On our tube mixer a padded clamp plate slides down two upright posts and is locked on each by a knob. To load the instrument, the user raises the plate and swings it aside about the left post. Yours is the right one.

All heights are from the base plate's top face.

- **Foot:** a round seat in the base, 22 mm across and 3 mm deep, with an M8 bolt from below that reaches 16.4 mm above the seat's floor.
- **Collar:** it slides on the post with a 22 mm bore.
- **Knob:** its M8 stud presses on the post's side anywhere from 197 to 337 mm up, with 1,250 N at most.
- **Plate:** its underside swings over the post at 353 mm, and on return the plate must find the post again.
- **Tray:** in motion it comes within 13.7 mm of the post's axis.

The post is wiped with 70% ethanol. Make 1,000 a year.

Two heights set the length. The 8 mm stud must still bear fully on the post at 337 mm, and the plate passes at 353 mm. The top is therefore at 344 mm, 3 mm above the stud's upper edge and 9 mm below the plate. With the 3 mm in the seat, the post is 347 mm long.

It is solid bar, ground to 21.8 mm. That gives the collar 0.2 mm of play, fits the seat in the base, and leaves 2.8 mm to the tray at its closest. Stainless 303 turns well and needs no coating, which the stud would scratch where it presses. The ground surface is polished for the collar to slide on.

The foot has an M8 hole 20 mm deep, so the bolt pulls tight before it reaches the bottom. Both ends have a 0.8 mm chamfer: the lower one helps the post into its seat, the upper one leads the plate back on. The top also has a 60° centre, 5 mm across, for the lathe. In a plain 90° cone the 60° lathe centre would bear only on its tip; here it bears on the cone's flank, and a 2 mm pilot hole, 5.5 mm deep from the top, leaves its tip 1.2 mm clear.

The part in FreeCAD (millimetres):

```python
"""Short post, the right one of the two.

It stands on z = 0, the floor of its seat, 3 mm below the base plate's top face.
BASE_TOP, POST_Z and SHORT_TOP are heights above the table on which the mixer stands.
"""

import FreeCAD as App
import Part
from FreeCAD import Vector

FOOT_H = 14
BASE_T = 10
BASE_TOP = FOOT_H + BASE_T
POST_M = 8
POST_BORE = 22
SHORT_TOP = 368
POST_CHAMFER = 0.8
POST_CENTRE = 5
PILOT_D, PILOT_DEPTH = 2, 5.5  # clears the tip of the lathe centre; the depth is from the top
POST_D = POST_BORE - 0.2
POST_SEAT, POST_THREAD = 3, 20
POST_Z = BASE_TOP - POST_SEAT
top = SHORT_TOP

length = top - POST_Z
post = Part.makeCylinder(POST_D / 2, length)
post = post.makeChamfer(POST_CHAMFER, [e for e in post.Edges if isinstance(e.Curve, Part.Circle)])
post = post.cut(Part.makeCylinder(POST_M / 2, POST_THREAD))
centre_h = POST_CENTRE / 2 * 3 ** 0.5  # a 60° cone, down to its point
post = post.cut(Part.makeCone(0, POST_CENTRE / 2, centre_h, Vector(0, 0, length - centre_h)))
post = post.cut(Part.makeCylinder(PILOT_D / 2, PILOT_DEPTH, Vector(0, 0, length - PILOT_DEPTH)))

result = post
Part.show(result)
```
